Design the shaft of a small outrunner motor that hangs with its propeller downward. Zero is the underside of the rotor's cap; heights go up from there.

The cap has a 4.00 mm bore from 0 to 5.7. On top of it stand the inner rings of two bearings with a spacer between, bore 4 mm, from 5.7 to 20.0. A washer and an M2 screw close the stack from above, and must clamp rings and cap together without play. Below zero the propeller's hub has a 6 mm centring bore, 8 mm deep.

It turns at up to 4,500 rpm. The thrust of 18.5 N presses the cap up against the rings; at rest the rotor, under 0.1 kg, hangs on this piece. Drive torque goes from cap to hub by other screws. The bearings must slide on by hand. 1,600 a year, used outdoors.

One turned piece can do three jobs here: centre the bearings, hold the cap and centre the propeller. I use 420 stainless, hardened to 34 HRC and ground, so that the seats do not wear under the rings and do not rust.

The journal is 3.99 mm, a sliding fit in the bearings. From 5.2 mm down to zero it grows to 4.03 mm and is pressed into the cap; the journal goes in first and guides it straight. A head, 5.95 mm across and 1.5 high, bears under the cap and stands in the hub's bore.

The top ends at 19.7, which is 0.3 mm below the last ring. The washer therefore lands on the ring, not on the shaft, and the screw pulls head, cap and rings into one stack. The M2 thread is 5.5 mm deep in a 7 mm hole.

CAD program (CadQuery, mm):

```python
"""Motor shaft. Here z = 0 is the motor's mounting face; the underside of the cap, the brief's zero, lies at z = -21.5."""

import cadquery as cq

TAP_DRILL = {2: 1.6, 2.5: 2.05, 3: 2.5, 6: 5}
LIP_H = 1.5
STEM_END = -15.8
CAP_FACE = -21.5
SHAFT_HEAD_D, SHAFT_HEAD_H, SHAFT_PRESS, SHAFT_THREAD, SHAFT_DRILL = 5.95, 1.5, 4.03, 5.5, 7
JOURNAL_D, SHAFT_END = 3.99, -LIP_H - 0.3  # the shaft slides into the bearings and ends short, so that its screw clamps the inner rings

SHAFT_OUTSIDE = [(JOURNAL_D / 2 - 0.2, SHAFT_END), (JOURNAL_D / 2, SHAFT_END - 0.3), (JOURNAL_D / 2, STEM_END - 0.5), (SHAFT_PRESS / 2, STEM_END - 0.5), (SHAFT_PRESS / 2, CAP_FACE),
                 (SHAFT_HEAD_D / 2, CAP_FACE), (SHAFT_HEAD_D / 2, CAP_FACE - SHAFT_HEAD_H)]

result = (
    cq.Workplane("XZ")
    .polyline([(0, SHAFT_END), *SHAFT_OUTSIDE, (0, CAP_FACE - SHAFT_HEAD_H)])
    .close()
    .revolve(360, (0, 0), (0, 1))
    .faces(">Z")
    .workplane(origin=(0, 0, SHAFT_END))
    .hole(2, SHAFT_THREAD)
    .faces(">Z")
    .workplane(origin=(0, 0, SHAFT_END))
    .hole(TAP_DRILL[2], SHAFT_DRILL)
)
```
